Each foot of a walking robot must report when it stands. The toe is a small rocker in the end of the shin: the floor lifts its tip, and its tail moves a magnet away from a sensor above.

From the pin's axis, forward to the tip and up:
- Pin: 2 mm, fixed in the shin.
- Channel: 6.4 mm wide, floor at 0.2 mm, lid at 5.2 mm. From 3.6 mm behind the pin forward it has no floor. It reaches 23 mm back, and the lid ends 3 mm behind the pin.
- Travel: 5°, from tail on the lid to tail on the floor.
- Magnet: 3 mm across, 2 mm high, 19.2 mm back, its top 0.6 mm under the lid.
- Spring: 3 mm thick, 14.4 mm back. It pushes up from -1.6 mm and is 5.6 mm long at rest.
- An M2 screw crosses the channel upright, 9 mm back.
- Rubber cap: bore 4.4 mm, 5 mm deep, its ball centred 21 mm ahead and 3.2 mm up.
- Load: 9 N on the cap, 17 to 54° off square.

We need 20 a year.

The toe is a straight beam with a flat top that rests on the lid. Its underside slopes 5° toward the tail, so at full travel it lies flat on the channel's floor. It is 6 mm wide, 0.2 mm free on each side.

Magnet and spring sit in pockets from below. The magnet's pocket ends 0.6 mm under the top, and the spring's at 4 mm above the pin, which gives it its 5.6 mm. A slot lets the screw pass and leaves 1.7 mm on each side. With the load's moment of about 190 N mm taken at the tail's end, this section bears roughly 11 MPa.

PLA is enough for that when the bending runs along the layers, so the toe is printed on its flat back, pockets up, in thin layers.

A boss of 2.6 mm radius surrounds the pin, and its bore is drilled to 2.15 mm. The front ends in an octagonal peg, 4 mm across flats, which leaves room for glue in the cap's round bore.

The part in build123d (millimetres):

```python
"""Toe. The origin lies 53 mm behind the pin's axis, at its height; y points to the tip, z up.

At rest its tail lies against the lid, under load on the channel's floor.
"""

import math
from build123d import *

TOE_TURN = 5
FIT = 0.2  # a printed seat, each side
LEAD = 0.4  # lead-in chamfers
M2_CLEAR = 2.4
RUNNING = 0.15
SHIN = 78
FOOT_FLOOR = 0.2
FOOT_TOP = 5.2
FOOT_SCREWS = (22, 44)
TOE_START, TOE_PIVOT, TOE_W, TOE_BOSS_R, TOE_PIN_D = 31, 53, 6, 2.6, 2
PEG_START, PEG_AF = 70.3, 4
TOE_Z = FOOT_TOP - PEG_AF / 2
MAGNET_Y = 33.8
MAGNET_D = 3
MAGNET_Z = FOOT_TOP - 0.6
TOE_SPRING_Y, TOE_SPRING_Z = 38.6, -1.6
TIP_WALL = 2.5
TOE_SPRING = {"outer": 3, "wire": 0.2, "active_coils": 5, "free_length": 8, "fitted_length": 5.6}


def cos(degrees):
    return math.cos(math.radians(degrees))


def sin(degrees):
    return math.sin(math.radians(degrees))


def turned(points, degrees):
    return [(x * cos(degrees) - y * sin(degrees), x * sin(degrees) + y * cos(degrees)) for x, y in points]


X = Vector(1, 0, 0)
Z = Vector(0, 0, 1)
CUT = Mode.SUBTRACT
HANGING = (Align.CENTER, Align.CENTER, Align.MAX)


def facing(point, normal):
    """A place on a face, with z out of it."""
    return Plane(origin=point, z_dir=normal).location


def bores(points, normal, d, depth, lead=0):
    """Holes into the face with that normal."""
    with Locations(*[facing(p, normal) for p in points]):
        Cylinder(d / 2, depth, align=HANGING, mode=CUT)
        if lead:
            Cone(d / 2, d / 2 + lead, lead, align=HANGING, mode=CUT)


tail = [(TOE_PIVOT + y, z) for y, z in turned([(TOE_START - TOE_PIVOT, FOOT_FLOOR), (0, FOOT_FLOOR)], -TOE_TURN)]
with BuildPart() as toe:
    with BuildSketch(Plane.YZ):
        Polygon((tail[0][0], FOOT_TOP), *tail, (TOE_PIVOT + TOE_BOSS_R * sin(15), -TOE_BOSS_R * cos(15)),
                (PEG_START - 3, FOOT_TOP - PEG_AF), (PEG_START, FOOT_TOP - PEG_AF), (PEG_START, FOOT_TOP), align=None)
        with Locations((TOE_PIVOT, 0)):
            Circle(TOE_BOSS_R)
    extrude(amount=TOE_W / 2, both=True)
    chamfer(toe.edges().filter_by(Axis.Z).group_by(Axis.Y)[-1], 0.8)
    with BuildSketch(Plane.XZ.offset(-PEG_START)):
        with Locations((0, TOE_Z)):
            RegularPolygon(PEG_AF / 2, 8, major_radius=False, rotation=22.5)
    extrude(amount=PEG_START - SHIN + TIP_WALL)
    chamfer(toe.edges().group_by(Axis.Y)[-1], LEAD)
    with BuildSketch():  # room round the upright screw
        with Locations((0, FOOT_SCREWS[1] + FIT)):
            SlotOverall(M2_CLEAR + 1, M2_CLEAR + FIT, rotation=90)
    extrude(amount=FOOT_TOP, mode=CUT)
    bores([(0, MAGNET_Y, 0)], -Z, MAGNET_D + FIT, MAGNET_Z)
    bores([(0, TOE_SPRING_Y, 0)], -Z, TOE_SPRING["outer"] + 2 * FIT, TOE_SPRING_Z + TOE_SPRING["fitted_length"])
    bores([(TOE_W / 2, TOE_PIVOT, 0)], X, TOE_PIN_D + RUNNING, TOE_W, FIT)

result = toe.part
```
